- One sheet of a 180 mm long stator core for a six-pole, three-phase motor, up to 2,000 rpm (100 Hz).
- Rotor: 103.5 across, magnets over 50° of each 60° pole, about 6.4 mWb a pole.
- Winding: 18 coils, one side to a slot. A side is 30 wires of 1.2 mm, fed in one by one from the bore, with 0.3 mm insulation and a 1 mm wedge.
- The core is also the motor's outside: 180 mm square at most. Four M12 mounting bolts stand on a 200 circle at the corners and need 12.5 mm free round their axes.
- Eight 10 mm tie bars pass through on a 186 circle, 30° to each side of the middle of each flat side.
- 144,000 a year for 400 motors.

Eighteen coils with a side to each slot make 36 slots. At 100 Hz, 0.5 mm M400-50A keeps eddy losses low, and 144,000 sheets a year pay for a progressive die.

The bore is 105, for 0.75 mm of running gap. Teeth are parallel and 4.6 wide. Five of them face a magnet, so they carry 6.4 mWb / (5 x 4.6 x 180 mm) = 1.55 T. Slots run from 54.3 to 70.5 mm from the axis, and the 2.6 mouth lets the wire in.

Channels of 25 radius at the corners reach down to 87 from the axis, 13 beside the bolts. Under them the yoke is 16.5 deep and carries half the flux at 1.1 T. The 10.1 bar holes lie outside this ring, in the shoulders beside the channels, where they cost the flux nothing. Outer corners are rounded to 2.5.

CAD program (CadQuery, mm):

```python
"""Stator lamination."""

import math
import cadquery as cq

FRAME = 180
FLAT = 102  # width of each side between its lands
CHANNEL_R, CHANNEL_AT = 25, 112  # corner channels, for a spanner on the mounting bolts
BAR_CIRCLE, BOLT_ANGLE, BAR_ANGLE = 186, 120, 60
SHEET = 0.5
STATOR_BORE = 105
SLOTS = 36
LAND_R = 2.5
TOOTH, SLOT_MOUTH, SLOT_TOP, SLOT_BOTTOM, SLOT_R = 4.6, 2.6, 54.3, 70.5, 2
BAR_HOLE = 10.1


def polar(r, angle):
    return r * math.cos(math.radians(angle)), r * math.sin(math.radians(angle))


def circle_of(d, count, start=0):
    return [polar(d / 2, start + 360 * k / count) for k in range(count)]


def stack_body():
    """The body's section: a square with a channel between two lands at each corner."""
    return (
        cq.Workplane("XY")
        .rect(FRAME, FRAME)
        .extrude(SHEET)
        .intersect(cq.Workplane("XY").polygon(4, FRAME + FLAT).extrude(SHEET))
        .polarArray(CHANNEL_AT, 45, 360, 4)
        .circle(CHANNEL_R)
        .cutThruAll()
        .edges("|Z")
        .fillet(LAND_R)
    )


def slot_width(r):
    half = math.pi / SLOTS
    return 2 * r * math.tan(half) - TOOTH / math.cos(half)


def slot_punch():
    """One slot on +x between parallel teeth, with its mouth into the bore."""
    lip, mouth = STATOR_BORE / 2 + 0.9, SLOT_MOUTH / 2
    top, bottom = slot_width(SLOT_TOP) / 2, slot_width(SLOT_BOTTOM) / 2
    return (
        cq.Workplane("XY")
        .polyline([
            (lip - 2.5, -mouth), (lip, -mouth), (SLOT_TOP, -top), (SLOT_BOTTOM, -bottom),
            (SLOT_BOTTOM, bottom), (SLOT_TOP, top), (lip, mouth), (lip - 2.5, mouth),
        ])
        .close()
        .extrude(SHEET)
        .edges("|Z and >X")
        .fillet(SLOT_R)
    )


BOLTS, BARS = circle_of(BAR_CIRCLE, 4, BOLT_ANGLE), circle_of(BAR_CIRCLE, 4, BAR_ANGLE)

punch = slot_punch().val()
slots = (
    cq.Workplane("XY")
    .polarArray(0, 180 / SLOTS, 360, SLOTS)
    .eachpoint(lambda loc: punch.moved(loc))
)

lamination = (
    stack_body()
    .faces(">Z")
    .workplane(origin=(0, 0, SHEET))
    .hole(STATOR_BORE)
    .pushPoints(BOLTS + BARS)
    .hole(BAR_HOLE)
    .cut(slots)
)

result = lamination
```
